Two flat arms work as a pair, one on each side of a lever's 3 mm tail; we buy 4,000 a year. Each is a beam on three pins. Take its pivot, a 3.969 mm pin, as the datum, with x towards the drive end.

At the tail a 3.175 mm pin at (−33.8,3.3) presses each arm towards +y with 230 N. At the other end a 3.969 mm drive pin, 17 to 18 mm from the pivot, pushes towards +y with 470 N. It slides along x as the arm swings, unloaded out to 19.4 mm. On its way back it must move 1.6 mm freely before it pushes the other way.

A 4.763 mm dowel passes through the arm 9.2 mm from the pivot, at angles between −16° and 0° from x. At the end of the stroke the arm's underside lands on a housing wall that lies parallel to x, 4.65 mm below the tail pin's centre.

There is a lane 2.8 mm wide for each arm. The joints are greased.

A flat beam with three joints is a laser-cut part. I use 2.5 mm plate of 42CrMo4, which leaves 0.3 mm of the lane free. It is drilled and hardened to 46 HRC, and the two round bores are ground, since they turn under load.

The drive end is an open fork, because the pin has to slide along it. Its upper face is 1.98 mm above the axis, so the pin pushes on the line through the pivot. The lower face is set back to give the 1.6 mm of free travel.

An upright window of 5.4 x 8.2 mm lets the dowel pass at every angle. The arm is deepest around it, to make up for the metal lost.

The greatest bending is at the pivot: 470 N x 17.3 mm = 8.1 Nm. About 12.6 mm of depth there, less the bore, keeps it near 130 MPa. Towards the tail the arm tapers, and its straight underside, 1.35 mm below the axis, is the face that lands on the wall.

The part in CadQuery (millimetres):

```python
"""Tension arm."""

import cadquery as cq
from math import atan2, cos, degrees, hypot, radians, sin, tan

NOSE_ANGLE = 50


def turned(point, angle, origin=(0, 0)):
    """A corner (x, y) or (x, y, radius), turned by angle and measured from origin."""
    c, s = cos(radians(angle)), sin(radians(angle))
    return (origin[0] + point[0] * c - point[1] * s, origin[1] + point[0] * s + point[1] * c, *point[2:])


def in_grip(point):
    return turned(point, -NOSE_ANGLE)


def heading(a, b):
    return degrees(atan2(b[1] - a[1], b[0] - a[0]))


def span(a, b):
    return hypot(b[0] - a[0], b[1] - a[1])


RUN_S = 3.2
PIN_M = 3.969
RUN_M = 4
DRAFT_IN = 4
CHANNEL_HALF = 6.9
DRIVE_PIN = (16.4, 9.1)
ARM_PIVOT = (3.7, -3.6)
ARM_T = 2.5
ARM_Z = 1.6
ARM_TAIL = (-33.8, 3.3)
ARM_ANGLE = 50.2
KNEE = turned(ARM_TAIL, ARM_ANGLE - NOSE_ANGLE, in_grip(ARM_PIVOT))
ARM_STOP = ARM_TAIL[1] - KNEE[1] - CHANNEL_HALF + (ARM_Z + ARM_T) * tan(radians(DRAFT_IN))
ARM_BACK = span(ARM_PIVOT, DRIVE_PIN) * sin(radians(heading(ARM_PIVOT, DRIVE_PIN) - ARM_ANGLE)) - RUN_M / 2  # the fork's lower face, set back to give the drive pin its free travel
ARM = [(-37, ARM_STOP, 2.5), (-28.5, ARM_STOP, 6), (0, -5.4, 10), (10, -8.6, 5), (20, -6.2, 1), (20, ARM_BACK), (14.8, ARM_BACK, 1.8), (14.8, PIN_M / 2, 1.8),
       (20.8, PIN_M / 2), (20.8, 5, 1), (11, 7.4, 8), (-37, 6.4, 3.1)]
ARM_WINDOW, ARM_WINDOW_SIZE = (9.1, -1.15), (8.2, 5.4)


def plate(corners, thickness):
    """A plate through corners (x, y), or (x, y, radius) where they are rounded."""
    body = cq.Workplane("XY").polyline([corner[:2] for corner in corners]).close().extrude(thickness)
    for x, y, *radius in corners:
        if radius:
            corner = cq.selectors.NearestToPointSelector((x, y, thickness / 2))
            body = body.edges("|Z").edges(corner).fillet(radius[0])
    return body


window = cq.Workplane("XY").center(*ARM_WINDOW).slot2D(*ARM_WINDOW_SIZE, angle=90).extrude(ARM_T)
pivot_hole = cq.Workplane("XY").circle(RUN_M / 2).extrude(ARM_T)
tail_hole = cq.Workplane("XY").center(*ARM_TAIL).circle(RUN_S / 2).extrude(ARM_T)

result = plate(ARM, ARM_T).cut(window).cut(pivot_hole).cut(tail_hole)
```
